For long runs, owners of a hand-cranked wire stripper take off the crank and drive the shaft with a cordless drill. This loose accessory joins the two.

Requirements:
- Shaft side: a hexagon 11.9 mm across flats and 10 mm long, at the shaft's free end. Halfway along, one flat has a dimple 6.2 mm wide, its floor 5 mm from the axis.
- Drill side: a three-jaw chuck that opens to 10 mm.
- 8 N m in both directions, since a jam is cleared in reverse.
- It must not slide off when the drill is pulled back.
- Nothing may stand out from the turning body to catch a glove.
- It lies in a toolbox between uses, so it should resist rust and knocks.

The chuck limits the shank. A hexagon of 8.5 mm across flats measures 9.8 mm over its corners, and the three jaws bear on its flats without slipping. At 8 N m its shear is about 70 MPa, so toughened 42CrMo4 has ample reserve. It is 25 mm long.

The socket is a 24 mm body, 20 long, with a 12 mm hexagon broached 10 mm deep. A blind broached hole needs somewhere for the chips, so a 12.3 mm pilot goes on to 14 mm. A coned mouth, 14.2 mm wide, guides the broach and later the shaft.

An M6 thread, 5 mm from the mouth, meets the shaft's dimple. A 6 mm set screw there holds the adapter on and ends 1 mm below the surface, so nothing catches.

Body and shank are turned from bar, the flats milled, and the whole zinc plated.

The part in CadQuery (millimetres):

```python
"""Drill adapter. A socket for the shaft's hexagon, kept on by a set screw in the shaft's dimple. Its mouth is on z = 0."""

import math

import cadquery as cq

DRIVE_AF = 12
CHAMFER = 0.5
ARM_T = 10
SOCKET_D = 24
SOCKET_L = 20
SOCKET_PILOT_D, SOCKET_PILOT, SOCKET_MOUTH_D = 12.3, 14, 14.2  # the pilot is deeper than the hexagon, for the broach's chips
SHANK_AF, SHANK_L = 8.5, 25  # under 10 over its corners, for a 10 mm drill chuck

adapter = (
    cq.Workplane("XY")
    .circle(SOCKET_D / 2)
    .extrude(SOCKET_L)
    .edges("%CIRCLE")
    .chamfer(CHAMFER)
    .faces(">Z")
    .workplane()
    .polygon(6, SHANK_AF / math.cos(math.pi / 6))
    .extrude(SHANK_L)
)

pilot = cq.Workplane("XY").circle(SOCKET_PILOT_D / 2).extrude(SOCKET_PILOT)
mouth = (
    cq.Workplane("XZ")
    .polyline([(0, 0), (SOCKET_MOUTH_D / 2, 0), (0, SOCKET_MOUTH_D / 2)])
    .close()
    .revolve(360, (0, 0), (0, 1))
)
hexagon = cq.Workplane("XY").polygon(6, DRIVE_AF / math.cos(math.pi / 6)).extrude(ARM_T)
set_screw = cq.Workplane("ZX", origin=(0, 0, ARM_T / 2)).circle(6 / 2).extrude(SOCKET_D)

result = adapter.cut(pilot).cut(mouth).cut(hexagon).cut(set_screw)
```
